- Drives a robot gearbox from a motor shaft, in oil, in both directions.
- Measure from the shaft's front face. The mating gear's teeth lie 8 to 23 mm in front of it.
- Teeth are set by the gearbox: 11, normal module 2, 20° pressure angle, 15° left-hand helix, profile shift +0.3, tip diameter 28 mm.
- The shaft is 22 mm across at its end, of tempered steel, with a ground socket: 14 mm across and 18 mm deep, then 10 mm across to 27 mm. Its bearing seat begins 18 mm behind the front face, and the press fit must end before it.
- 16.5 N·m peak, which makes 1,450 N on the pitch circle, 1,550 N with the radial part and 390 N of thrust.
- Up to 4,500 rpm; 2,000 needed a year.

Hard flanks over a tough core suit reversing load, so it is 16MnCr5, hobbed and case-hardened. Tooth-root stress is about 1,450 / (15 × 2) × 3 = 145 MPa, modest for this steel.

The teeth are 17 mm wide, 1 mm beyond the gear at each side, and end in 1 mm chamfers. Behind them a 16 mm neck, 7 mm long, lies below the 19 mm root circle, so the hob can run out.

Torque passes through a press fit and needs no key. The shank is 14.04 mm across and 17 mm long. Its 0.04 mm of interference makes about 178 MPa, and 0.12 × 178 × π × 14² × 17 / 2 gives 110 N·m. A 9.94 mm pilot, 8 mm long, runs in the narrow bore over the last 7 mm of the pressing stroke.

Centre holes in both ends are the common datum for teeth and ground shank.

CAD program (CadQuery, mm):

```python
"""Pinion."""

import math
import cadquery as cq

EDGE = 0.5  # usual lead-in chamfer
PRESS = 0.04  # interference of the pinion's shank, ground in a ground socket
SLIP = 0.06
TEETH, MODULE, HELIX, SHIFT, PRESSURE_ANGLE, BACKLASH = 11, 2, -15, 0.3, 20, 0.1  # left hand
PINION_D, PINION_W, PINION_NECK_D, PINION_NECK_L, TOOTH_CHAMFER = 28, 17, 16, 7, 1
SHANK_D, SHANK_L, GUIDE_D, GUIDE_L = 14, 17, 10, 8  # pressed shank, which ends before the bearing seat, and centring spigot
CENTRE_D, CENTRE_DRILL, CENTRE_DEEP = 4.25, 2, 4  # DIN 332 A in both ends, the datum of teeth and shank
PINION_SHANK = [
    (PINION_NECK_D, -PINION_NECK_L), (PINION_NECK_D, 0), (SHANK_D + PRESS, 0), (SHANK_D + PRESS, SHANK_L, EDGE),
    (GUIDE_D - SLIP, SHANK_L), (GUIDE_D - SLIP, SHANK_L + GUIDE_L, EDGE)]
PINION_HEAD = [(PINION_D, -PINION_NECK_L - PINION_W, TOOTH_CHAMFER), (PINION_D, -PINION_NECK_L, TOOTH_CHAMFER)]


def polar(radius, angle):
    return radius * math.cos(math.radians(angle)), radius * math.sin(math.radians(angle))


def rise(depth, angle):
    return depth * math.tan(math.radians(angle))


def chamfered(outline):
    """The corners of a turned outline as (radius, z), each chamfer written out as two."""
    points, out = [cq.Vector(p[0] / 2, p[1]) for p in outline], []
    for k, p in enumerate(outline):
        near = (points[k - 1], points[(k + 1) % len(points)]) if len(p) > 2 else ()
        out += [points[k] + (q - points[k]).normalized() * p[2] for q in near] or [points[k]]
    return [(p.x, p.y) for p in out]


def half_section(outline):
    """A closed turned outline, to be revolved about Z."""
    return cq.Workplane("XZ").polyline(chamfered(outline)).close()


def solid_section(outline):
    """An outside outline, closed along the axis."""
    return half_section([(0, outline[0][1]), *outline, (0, outline[-1][1])])


def pinion_section(z):
    """Involute teeth in the transverse plane."""
    helix, normal = math.radians(HELIX), math.radians(PRESSURE_ANGLE)
    pitch = TEETH * MODULE / math.cos(helix) / 2
    pressure = math.atan(math.tan(normal) / math.cos(helix))
    base, root, tip = pitch * math.cos(pressure), pitch - (1.25 - SHIFT) * MODULE, PINION_D / 2 + 0.2
    involute = lambda a: math.tan(a) - a
    half = (math.pi / 2 + 2 * SHIFT * math.tan(normal)) / TEETH - BACKLASH / 2 / pitch + involute(pressure)
    flank = [(r, math.degrees(half - involute(math.acos(base / r)))) for r in (base + (tip - base) * (k / 5) ** 1.5 for k in range(6))]
    flank = [(root, 180 / TEETH - 0.5), (root + 0.15 * MODULE, flank[0][1] + 1.6), *flank]
    section = cq.Workplane("XY", origin=(0, 0, z))
    for k in range(TEETH):
        turn = k * 360 / TEETH
        left, right = ([polar(r, turn + way * a) for r, a in flank] for way in (-1, 1))
        section = (
            section.spline(left)
            .lineTo(*right[-1])
            .spline(right[::-1])
            .lineTo(*polar(root, turn + 360 / TEETH - flank[0][1]))
        )
    return section.close()


twist = math.degrees(PINION_W * math.sin(math.radians(HELIX)) / (TEETH * MODULE / 2))
pinion = (
    pinion_section(PINION_HEAD[0][1])
    .twistExtrude(PINION_W, twist)
    .intersect(solid_section(PINION_HEAD).revolve())
    .union(solid_section(PINION_SHANK).revolve())
)
for z, way in ((PINION_HEAD[0][1], 1), (SHANK_L + GUIDE_L, -1)):
    centre = [(CENTRE_D, 0), (CENTRE_DRILL, rise((CENTRE_D - CENTRE_DRILL) / 2, 60)), (CENTRE_DRILL, CENTRE_DEEP), (0, CENTRE_DEEP + rise(CENTRE_DRILL / 2, 20))]
    pinion = pinion.cut(half_section([(0, z), *[(d, z + way * deep) for d, deep in centre]]).revolve())

result = pinion
```
